- Upright at each side of the front centre panels on a wafer machine: one left, one right, 24 a year. A single design for both sides is wanted.
- Positions are from the machine's centre line and the floor.
- Two flat steel panels, 2.5 thick, lie on its front and end at 855 across. Their 5.5 mm holes are at 835: lower panel 53, 388 and 722 high; upper panel 746, 1070, 1392, 1725 and 2206. The panels must come off from the front.
- Steel cross rails, 50 mm square and ending at 805, join its inner side, centred 60, 734 and 2199 high.
- The enclosure frame stands 50 mm behind the panels' rear face.
- Outside it is a recess 35 mm deep, where its flank stays in view.
- Height available: 20 to 2236.
- The panels weigh about 62 kg together, shared by posts and rails.

Between the panels and the frame lie exactly 50 mm, and the cross rails are 50 mm square. So the post is 50 x 50 x 3 mm S235 tube, sawn to 2189 mm, drilled and tapped. It welds flush with the rails, and 610 N of panel weight is a light load for it.

- **Threads:** eight M5 holes take the panel screws from the front. The 3 mm wall gives 3.75 turns, so no nuts are needed behind.
- **Hole line:** 5 mm outside the tube's middle, to meet the panel holes at 835, 20 mm from the panels' edge.
- **Both sides from one piece:** the holes go through front and back walls. Turned half round about its length, the left post becomes the right one, with its holes on the correct side.
- **Finish:** its outer flank shows in the recess, so it is painted in the panels' light grey.

The model, in OpenSCAD:

```openscad
// Centre post, drawn as the right one. The origin is the middle of its foot,
// 830 from the machine's centre line and 35 above the floor;
// x points outward, y to the rear and z up.

$fn = 96;

eps = 0.01;

function grid(us, vs) = [for (u = us, v = vs) [u, v]];
function both(half, middle = 0) = [middle - half, middle + half];

PANEL_Z = 35;
SEAM_Z = 2230;
SEAM = 12;
PANEL_H = SEAM_Z - SEAM / 2 - PANEL_Z;
STRIP_X = 920;
STRIP_W = 130;
CENTRE_HALF = STRIP_X - STRIP_W / 2;
SUB = 50;
SUB_WALL = 3;
SUB_X = CENTRE_HALF - SUB / 2;
FACE_SCREW_X = [for (k = [0:5]) -835 + 334 * k];
LOWER_SCREWS = concat(
    grid(FACE_SCREW_X, [53]),
    grid(both(FACE_SCREW_X[5]), [388, 722])
);
UPPER_SCREWS = concat(
    grid(FACE_SCREW_X, [2206]),
    grid(both(FACE_SCREW_X[5]), [746, 1070, 1392, 1725]),
    grid([0], [1070, 1392])
);

module rounded_rectangle(wide, high, radius) {
    offset(r = radius)
        square([wide - 2 * radius, high - 2 * radius], center = true);
}

module box_tube(wide, high, wall, length) {
    linear_extrude(length)
        difference() {
            rounded_rectangle(wide, high, 2 * wall);
            rounded_rectangle(wide - 2 * wall, high - 2 * wall, wall);
        }
}

module centre_post() {
    difference() {
        box_tube(SUB, SUB, SUB_WALL, PANEL_H);
        for (screw = concat(LOWER_SCREWS, UPPER_SCREWS))
            if (screw[0] > SUB_X)
                translate([screw[0] - SUB_X, 0, screw[1] - PANEL_Z])
                    rotate([90, 0, 0])
                        cylinder(d = 5, h = SUB + 2 * eps, center = true);
    }
}

centre_post();
```
